The yoke joins the piston of a slotted air cylinder to the carriage outside. One per unit, 3,000 a year. Heights are from the bore's axis, lengths from the yoke's middle.

- Runs in a 25 mm bore and a slot 6.2 mm wide, 4.2 at its foot, beside shoes with 1.35 mm legs, whose snap catches sit 4 mm from the middle at a height of 16 mm; barrel top at 18.5 mm.
- Guide rings plug into its ends in the bore: plugs 12.24 mm, seated 36 mm each way, with snap catches 10 mm from the middle. A 12 mm magnet lies between them.
- A 6 mm wide band passes through it at 7.6 mm, and a 16 mm band at 25.7 mm. Both return to their seats, at 12.1 and 18.3 mm, 47.5 mm each way.
- Tool plate: four M5 on 65 x 25 mm, above a 2 mm cover.
- Loads: 393 N thrust; 300 N down, possibly all over one 65 mm row.
- Width: 35 mm, inside the carriage's side walls. Two M4 hold each wall, 43 mm each way at a height of 26 mm.
- Length: 112 mm, between the carriage's end pieces. Two M3 hold each, 26 mm apart at a height of 27.5 mm.
- Wipers for the barrel's top hang under it, 11 mm to each side of the bore's axis.

Tube, neck, floor and two rails share one section, so I extrude it in 6061-T6 and mill away what the bands need.

The neck is 3.4 mm thick, which leaves room for the shoe's legs in the slot. It is kept for 20 mm each way; beyond that a 17 mm wide pocket is milled from above, so that one band can sink and the other rise. With 300 N over one row of holes the neck bends with 300 x 12.5 / (32 x 3.4²/6) = 61 MPa, counting its two 4 mm shoe holes as lost. The alloy yields at 240.

The inner band runs through a tunnel 6.8 mm wide, and a slit joins that to the tube's hollow, so the die has one core. The tube is 23.4 mm across, clear of the bore, cut to 36 mm each way and reamed to 12.2 mm for a light press on the plugs.

The rails take 8 mm of M5 thread. Dovetails under them hold wipers. The yoke is anodised.

The part in CadQuery (millimetres):

```python
"""Yoke. The inner band runs through the tube, the outer band over the floor between the rails."""

import cadquery as cq

BORE = 25
PITCH = {2.5: 0.45, 3: 0.5, 4: 0.7, 5: 0.8}  # ISO 261 coarse threads
CORE = {d: round(d - pitch, 2) for d, pitch in PITCH.items()}  # tap drills
PLAY = 0.1
CARRIAGE_L, CARRIAGE_W, UNDER, DECK = 117, 35, 19.3, 31.5
END_T = 2.5
YOKE_L = CARRIAGE_L - 2 * END_T
LOAD_PITCH = (25, 65)
SIDE_SCREW_Y = 43
SIDE_SCREW_Z = 26
END_SCREW_X = 13
END_SCREW_Z = 27.5
LOAD_THREAD = 8
SIDE_THREAD = 6
END_THREAD = 6.5
RAIL_GAP, FLOOR_TOP, YOKE_R, YOKE_FILLET = 17, 23, 4.5, 1
NECK, NECK_END, NECK_TOP, NECK_R = 3.4, 20, 19, 0.7
TUBE_R, TUBE_CUT, TUBE_END, TUBE_CORE, TUBE_BORE = 11.7, 8.2, 36, 11.6, 12.2  # extruded, then reamed
TUNNEL_W, TUNNEL_FLOOR, TUNNEL_TOP, TUNNEL_R, TUNNEL_SLIT = 6.8, 7, 9.3, 1, 2.4  # for the inner band
LIP_X = 11
LIP_W = 2
LIP_BACK = 2.8
LIP_H = 1.2
SHOE_Z = 16
SHOE_CATCH = 4
SHOE_HOLE = 4
CATCH_Y = 10
CATCH_HOLE = 5


def across(y):
    """The cross section at y, facing -y."""
    return cq.Workplane("XZ", origin=(0, y, 0))


def both(half):
    """A closed outline from its right half."""
    return half + [(-x, z) for x, z in reversed(half)]


def drilled(d, thread):
    """The depth of the tap drill under a blind thread."""
    return thread + 2 * PITCH[d]


def tapped(points, d, thread, way):
    """Blind threads with their tap drills, along (1) or against (-1) the normal."""
    drills = points.circle(CORE[d] / 2).extrude(way * drilled(d, thread))
    return points.circle(d / 2).extrude(way * thread).union(drills)


LIP_SEAT = [(LIP_X - LIP_W / 2, UNDER), (LIP_X - LIP_BACK / 2, UNDER + LIP_H),
            (LIP_X + LIP_BACK / 2, UNDER + LIP_H), (LIP_X + LIP_W / 2, UNDER)]


def yoke_profile():
    """The extruded bar, over the full length."""
    side, rail = CARRIAGE_W / 2, RAIL_GAP / 2
    outline = both([(NECK / 2, 0), (NECK / 2, NECK_TOP), (rail, UNDER), *LIP_SEAT, (side, UNDER), (side, DECK),
                    (rail, DECK), (rail, FLOOR_TOP)])
    tunnel = (
        cq.Workplane("XY", origin=(0, 0, (TUNNEL_FLOOR + TUNNEL_TOP) / 2))
        .box(TUNNEL_W, YOKE_L, TUNNEL_TOP - TUNNEL_FLOOR)
        .edges("|Y").fillet(TUNNEL_R)
    )
    slit = cq.Workplane("XY", origin=(0, 0, TUNNEL_FLOOR)).box(TUNNEL_SLIT, YOKE_L, 4)
    return (
        across(YOKE_L / 2).circle(TUBE_R).extrude(YOKE_L)
        .union(across(YOKE_L / 2).polyline(outline).close().extrude(YOKE_L))
        .edges("|Y").filter(lambda e: abs(abs(e.Center().x) - NECK / 2) < PLAY).fillet(NECK_R)
        .cut(across(YOKE_L / 2).circle(TUBE_CORE / 2).extrude(YOKE_L))
        .cut(tunnel)
        .cut(slit)
    )


room = (
    cq.Workplane("XY", origin=(0, NECK_END + YOKE_L / 2, TUBE_CUT))
    .box(RAIL_GAP, YOKE_L, DECK, centered=(True, True, False))
    .edges("|Z").fillet(YOKE_R)
    .faces("<Z").edges().fillet(YOKE_FILLET)
)
tube_ends = (
    cq.Workplane("XY")
    .pushPoints([(0, TUBE_END + YOKE_L / 2), (0, -TUBE_END - YOKE_L / 2)])
    .box(BORE, YOKE_L, BORE)
)

yoke = (
    yoke_profile()
    .cut(room)
    .cut(room.mirror("XZ"))
    .cut(tube_ends)
    .cut(across(YOKE_L / 2).circle(TUBE_BORE / 2).extrude(YOKE_L))
)

load_screws = cq.Workplane("XY", origin=(0, 0, DECK)).rarray(*LOAD_PITCH, 2, 2)
yoke = yoke.cut(tapped(load_screws, 5, LOAD_THREAD, -1))

for y, z, d in (CATCH_Y, 0, CATCH_HOLE), (SHOE_CATCH, SHOE_Z, SHOE_HOLE):
    yoke = yoke.cut(cq.Workplane("YZ").pushPoints([(y, z), (-y, z)]).circle(d / 2).extrude(BORE, both=True))

for side in 1, -1:
    side_screws = (
        cq.Workplane("YZ", origin=(side * CARRIAGE_W / 2, 0, 0))
        .pushPoints([(SIDE_SCREW_Y, SIDE_SCREW_Z), (-SIDE_SCREW_Y, SIDE_SCREW_Z)])
    )
    yoke = yoke.cut(tapped(side_screws, 4, SIDE_THREAD, -side))
    end_screws = across(side * YOKE_L / 2).pushPoints([(END_SCREW_X, END_SCREW_Z), (-END_SCREW_X, END_SCREW_Z)])
    yoke = yoke.cut(tapped(end_screws, 3, END_THREAD, side))

result = yoke
```
